The band is the stiff half of a thigh cuff on a leg-measuring frame. It holds an upright bar to the outer side of the thigh, and soft straps close the rest.

From the middle of the bar's width, 21 mm below its top end: the bar is 19 mm wide, flat, and has two M3 threads 10 mm above and below that point. The thigh is about 140 mm from front to back, and a 3 mm foam pad lies between it and the band. At each end a strap of 25 mm webbing, 1 mm thick, is looped through and sewn.

The worst load is 100 N fore or aft, spread over one side of the cuff. It is worn over shorts, against sweat. We build ten frames a year and buy no press tools.

A strip that is cut flat and then rolled needs no tool of its own. I take 5052-H32, which rolls cold without cracking and stands sweat, and paint it black.

The middle stays flat for 12 mm each way, so it seats on the 19 mm bar. Then each side curves through 80° at 63 mm radius and runs out straight for 14 mm. With the pad in place, that leaves about 140 mm for the thigh.

The band is 35 mm wide and 2 thick. If 100 N acts halfway along one side's depth, 33 mm from the bar, the section at the bar's edge sees 3,300 / 23.3 = 140 MPa. The alloy yields at about 160, so this is worth a load test.

Slots of 27 × 3.5 mm take the webbing, 4 mm from each end. The corners are rounded to 4 mm, because they lie against clothing.

The model, in build123d:

```python
"""Thigh band.

The origin is midway between the screw holes, in the middle of the band's thickness: x forward, y down along the bar, z towards the leg.
"""

from math import copysign, cos, radians, tan
from build123d import *

CLEARANCE = {2: 2.4, 3: 3.4, 4: 4.5}
TIP_R = 1
BAND_W, BAND_T, BAND_FLAT, BAND_ANGLE, BAND_END, BAND_CORNER = 35, 2, 12, 80, 14, 4
THIGH_R = 63
BAND_SCREW_PITCH = 20
BAND_SLOT_L, BAND_SLOT_W, BAND_SLOT_EDGE = 27, 3.5, 4  # takes 25 mm webbing


def bent(here, angle, radius, slant=0):
    lift, drift = copysign(radius, angle), radians(abs(angle)) * radius * tan(radians(slant))
    return here * Rot(0, 0, -slant) * Pos(0, drift, lift) * Rot(0, -angle, 0) * Pos(0, 0, -lift) * Rot(0, 0, slant)


def filled(step):
    return (*step, 0, 0, 0)[:4]


def walked(steps, here=Location()):
    for run, angle, radius, slant in map(filled, steps):
        here = bent(here * Pos(run, 0, 0), angle, radius, slant)
    return here


def strip(width, thick, ahead, behind=()):
    """A strip that runs from the origin along +x (ahead) and along -x (behind), and bends towards +z."""
    with BuildPart() as part:
        for here, steps in ((Location(), ahead), (Rot(0, 0, 180), behind)):
            start = 0
            for run, angle, radius, slant in map(filled, steps):
                end = width / 2 * tan(radians(slant))
                with BuildSketch(Plane(here * Pos(0, 0, -thick / 2))):
                    Polygon((-start, -width / 2), (run - end, -width / 2), (run + end, width / 2), (start, width / 2), align=None)
                extrude(amount=thick)
                here, start = here * Pos(run, 0, 0), end
                if not angle:
                    continue
                section = Face.make_rect(width / cos(radians(slant)), thick, Plane.YZ)
                if slant:
                    loft([section.moved(bent(here, angle * k / 8, radius, slant) * Rot(0, 0, -slant)) for k in range(9)])
                else:
                    pivot = Plane(here * Pos(0, 0, copysign(radius, angle)))
                    revolve(section.moved(here), Axis(pivot.origin, pivot.y_dir * -copysign(1, angle)), abs(angle))
                here = bent(here, angle, radius, slant)
    return part.part


def pair(middle, pitch):
    return middle - pitch / 2, middle + pitch / 2


def band_steps(radius):
    return [(BAND_FLAT, BAND_ANGLE, radius), (BAND_END,)]


radius = THIGH_R

steps = band_steps(radius)
with BuildPart() as part:
    add(strip(BAND_W, BAND_T, steps, steps))
    ends = [turn * walked(steps) for turn in (Location(), Rot(0, 0, 180))]
    fillet([part.edges().sort_by_distance((end * Pos(0, side * BAND_W / 2)).position).filter_by(lambda e: abs(e.length - BAND_T) < 0.01)[0] for end in ends for side in (1, -1)], BAND_CORNER)
    with BuildSketch(*[Plane(end * Pos(-BAND_SLOT_EDGE - BAND_SLOT_W / 2, 0)) for end in ends]):
        RectangleRounded(BAND_SLOT_W, BAND_SLOT_L, TIP_R)
    extrude(amount=BAND_T, both=True, mode=Mode.SUBTRACT)
    with Locations(*[(0, y) for y in pair(0, BAND_SCREW_PITCH)]):
        Cylinder(CLEARANCE[3] / 2, 2 * BAND_T, mode=Mode.SUBTRACT)

result = part.part
```
